A brushless alternator gets its field current from a small exciter on the same shaft. This part is the exciter's fixed iron, with eight poles. The set must start on a site without mains, so the iron itself has to keep enough magnetism for the voltage to build up.

Datum: the shaft's axis and the seat on the bearing bracket.
- Bracket: four posts at 45° with a register of 284, 5 deep, and M6 threads on a 262 circle. The screws are 55 long; the threads are 18 deep.
- Exciter rotor: 170 across and 40 long; air gap 1.
- Coils: one wound on each pole, 12 thick and 24 high, carrying 2 A of direct current. They must not touch the rotor.
- The coils need 0.2 of insulation on the iron.
- 300 a year.

The field is direct current, so the flux here is steady and the core needs no laminations. I make it solid, from 40 mm C45 plate: carbon steel keeps more magnetism than soft electrical steel, and the build-up depends on that. Whether it is enough, the load test has to show.

At 300 a year the outline is flame-cut without a die, then stress-relieved. The register, 283.92, and the bore, 172, are turned in one chucking, so the 1 mm gap is even all round.

The poles are 36 wide. The ring behind them is 22 thick and carries half a pole's flux each way, so it has some to spare. Shoes 48 wide keep the coils off the rotor. A torch leaves no sharp inner corner, so small round reliefs under the shoes let the coils seat.

The four 6.6 holes lie behind poles, where the ring's flux divides. A 55 mm screw has 15 left for its thread. Fused epoxy, 0.2 thick, insulates the poles.

The model, in build123d:

```python
"""Exciter stator core. Solid carbon steel: its flux is steady, and it keeps the magnetism from which the voltage builds up"""

import math
from build123d import *

CLEAR = {4: 4.5, 5: 5.5, 6: 6.6, 8: 9, 10: 11, 12: 13.5}  # clearance holes, ISO 273 medium
SPIGOT_PLAY = 0.08
EXCITER_L = 40
EXCITER_D = 170
EXCITER_GAP = 1
YOKE_D = 284
YOKE_BORE = 240
YOKE_CIRCLE = 262
EXCITER_POLES, EXCITER_POLE_W, EXCITER_SHOE_W, SHOE_RELIEF = 8, 36, 48, 3
EXCITER_COIL_FROM = 90
Z = Vector(0, 0, 1)
CUT = Mode.SUBTRACT
UP = (Align.CENTER, Align.CENTER, Align.MIN)


def pose(origin, z=Z, x=None):
    """A place at origin whose z (and x) axis points the given way."""
    return Location(Plane(origin, x_dir=x, z_dir=z))


def astride(spacing):
    return -spacing / 2, spacing / 2


def ring_of(circle, count):
    """The points of a bolt circle, astride the centre lines."""
    return [(circle / 2 * math.cos(a), circle / 2 * math.sin(a)) for a in ((2 * k + 1) * math.pi / count for k in range(count))]


def drill(d, points, way):
    """Holes from each point, as deep as the vector way."""
    with Locations([pose(Vector(p), way) for p in points]):
        Cylinder(d / 2, way.length, align=UP, mode=CUT)


stock = 0

with BuildPart() as core:
    with BuildSketch():
        Circle((YOKE_D - SPIGOT_PLAY) / 2 + stock)
        Circle(YOKE_BORE / 2, mode=CUT)
        with PolarLocations((YOKE_BORE + EXCITER_D) / 4, EXCITER_POLES):
            Rectangle((YOKE_BORE - EXCITER_D) / 2 + 10, EXCITER_POLE_W)
        with PolarLocations(EXCITER_COIL_FROM - 5, EXCITER_POLES):  # shoes, which keep the coils off the rotor
            Rectangle(10, EXCITER_SHOE_W)
        with PolarLocations(EXCITER_COIL_FROM, EXCITER_POLES):  # reliefs for the coils' corners, as a torch cuts no sharp ones
            with Locations([(0, y) for y in astride(EXCITER_POLE_W + SHOE_RELIEF)]):
                Circle(SHOE_RELIEF / 2, mode=CUT)
        Circle(EXCITER_D / 2 + EXCITER_GAP - stock, mode=CUT)
    extrude(amount=EXCITER_L)
    drill(CLEAR[6], ring_of(YOKE_CIRCLE, 4), Z * EXCITER_L)

result = core.part
```
